- Number: 150 a year.
- Job: holds the rear end of the left shoulder strap on a powered suit worn like a rucksack.
- Datum: x outward from the spine, y up from the hip axis, z rearward from the front of the back rail.
- Rail: its flat rear face is at z 23.3, ends at y 450 and runs from x 29 to 46. An M5 bolt comes through at (40, 441), and an M4 thread waits at (37.5, 343).
- Strap: 25 mm webbing, 1.5 mm thick, passed through and doubled back. It starts near x 49, y 465, leaves 60° forward of upright and swings 12° outward.
- Load: 110 N along the strap, from half the suit's weight and the peak hip torque.
- Surroundings: sweat, rain, and hands that grab the suit here to lift it.

A strap that leaves 60° forward of upright pulls cleanly only on metal that lies the same way. The anchor is therefore a flat plate behind the rail with its top bent forward by 60°, laser cut from 2 mm 5052-H32, which takes the 2 mm inside radius.

The plate is about as wide as the rail at its foot and flares to x 69 at the top, which makes room for a 31 × 4 mm slot. The 1.5 mm webbing passes through it once, with room to thread it. The slot is turned by 12° so that the strap pulls evenly on its whole width. Square cut edges would chafe the webbing and could cut a hand that lifts the suit here, so the outline and the slot are rounded to 0.5 mm on both faces. The two screw holes are only deburred, since the same rounding would take most of the M5 nut's seat.

The pull passes about 15 mm from the upper bolt: 110 N × 15 mm = 1.7 N·m. Beside the bolt hole 32 mm of width remain, which gives about 80 MPa, less than half of this sheet's yield. The lower screw sits 98 mm further down and keeps the plate from turning.

CAD program (FreeCAD, mm):

```python
"""Left shoulder anchor. It is drawn as the right one and then mirrored, so outward is -x in the result."""

import math

import FreeCAD as App
import Part
from FreeCAD import Vector

SHEET_T = 2
TOP_BOLT = (40, 441)
RAIL_X = 25
RAIL_BEND_R = 2
RAIL_GAP = 19.3
RAIL_LIP = 46
RAIL_FLAT = RAIL_X + SHEET_T + RAIL_BEND_R  # where the flanges leave the bends
RAIL_REAR = SHEET_T + RAIL_GAP
ANCHOR_Y, ANCHOR_EDGE, ANCHOR_ANGLE, ANCHOR_L = 457, 69, 60, 23
ANCHOR_Z, ANCHOR_FOOT, ANCHOR_SCREW = RAIL_REAR + SHEET_T, 330, (37.5, 343)
ANCHOR_SLOT, ANCHOR_SLOT_AT = (31, 4), (49, 11)
STRAP_YAW = 12
EDGE_ROUND = 0.5  # on cut edges that the webbing or a hand meets
CLEAR = {3: 3.4, 4: 4.5, 5: 5.5}


def outline(points, radius=0):
    """A polygon with rounded corners, as a face; a third value in a point is that corner's own radius."""
    flat = [Vector(p[0], p[1], 0) for p in points]
    corners = []
    for i, p in enumerate(points):
        corner = flat[i]
        r = p[2] if len(p) > 2 else radius
        if r:
            back = (flat[i - 1] - corner).normalize()
            ahead = (flat[(i + 1) % len(flat)] - corner).normalize()
            half = back.getAngle(ahead) / 2
            reach = r / math.tan(half)
            middle = corner + (back + ahead).normalize() * (r / math.sin(half) - r)
            corners.append((corner + back * reach, middle, corner + ahead * reach))
        else:
            corners.append((corner,))
    edges = []
    for c, following in zip(corners, corners[1:] + corners[:1]):
        if len(c) == 3:
            edges.append(Part.Arc(*c).toShape())
        edges.append(Part.LineSegment(c[-1], following[0]).toShape())
    return Part.Face(Part.Wire(edges))


ANCHOR_AXIS = (Vector(0, ANCHOR_Y, ANCHOR_Z - RAIL_BEND_R), Vector(-1, 0, 0))
ANCHOR_PLANE = App.Placement(ANCHOR_AXIS[0], App.Rotation(Vector(1, 0, 0), -ANCHOR_ANGLE)) * App.Placement(
    Vector(0, 0, RAIL_BEND_R), App.Rotation()
)


def anchor_flare():
    edge = [(RAIL_LIP, ANCHOR_FOOT, 3), (RAIL_LIP + 6, 395, 200), (ANCHOR_EDGE, ANCHOR_Y - 8, 15), (ANCHOR_EDGE, ANCHOR_Y)]
    flare = outline([(RAIL_FLAT, ANCHOR_FOOT, 3), *edge, (RAIL_FLAT, ANCHOR_Y)]).extrude(Vector(0, 0, SHEET_T))
    for d, place in ((CLEAR[5], TOP_BOLT), (CLEAR[4], ANCHOR_SCREW)):
        flare = flare.cut(Part.makeCylinder(d / 2, SHEET_T, Vector(*place, 0)))
    return flare.translated(Vector(0, 0, ANCHOR_Z))


def anchor_bend():
    low, high = ANCHOR_Z, ANCHOR_Z + SHEET_T
    section = Part.makePolygon([
        Vector(RAIL_FLAT, ANCHOR_Y, low),
        Vector(ANCHOR_EDGE, ANCHOR_Y, low),
        Vector(ANCHOR_EDGE, ANCHOR_Y, high),
        Vector(RAIL_FLAT, ANCHOR_Y, high),
        Vector(RAIL_FLAT, ANCHOR_Y, low),
    ])
    return Part.Face(section).revolve(*ANCHOR_AXIS, ANCHOR_ANGLE)


def anchor_tab():
    """The anchor's top, with a slot for 25 mm webbing."""
    tab = outline([(RAIL_FLAT, 0, 0), (ANCHOR_EDGE, 0, 0), (ANCHOR_EDGE, ANCHOR_L - 7), (RAIL_FLAT, ANCHOR_L)], 4)
    length, width = ANCHOR_SLOT
    r = width / 2
    c = length / 2 - r
    slot = Part.Face(Part.Wire([
        Part.LineSegment(Vector(-c, -r, 0), Vector(c, -r, 0)).toShape(),
        Part.Arc(Vector(c, -r, 0), Vector(c + r, 0, 0), Vector(c, r, 0)).toShape(),
        Part.LineSegment(Vector(c, r, 0), Vector(-c, r, 0)).toShape(),
        Part.Arc(Vector(-c, r, 0), Vector(-c - r, 0, 0), Vector(-c, -r, 0)).toShape(),
    ]))
    slot.Placement = App.Placement(Vector(*ANCHOR_SLOT_AT, 0), App.Rotation(Vector(0, 0, 1), -STRAP_YAW))
    up = Vector(0, 0, SHEET_T)
    return tab.extrude(up).cut(slot.extrude(up)).transformed(ANCHOR_PLANE.toMatrix())


def make_right_shoulder_anchor():
    # The rail's flared top is a piece of its own, since no punch reaches so deep into the channel
    anchor = anchor_flare().multiFuse([anchor_bend(), anchor_tab()]).removeSplitter()
    # The screw holes' closed edges stay as cut, to seat nut and head; edges through the sheet and along the bend are told by their lengths
    smooth = SHEET_T, ANCHOR_EDGE - RAIL_FLAT
    edges = [e for e in anchor.Edges if len(e.Vertexes) == 2 and all(abs(e.Length - length) > 0.01 for length in smooth)]
    return anchor.makeFillet(EDGE_ROUND, edges)


piece = make_right_shoulder_anchor()

result = piece.mirror(Vector(0, 0, 0), Vector(1, 0, 0))
Part.show(result)
```
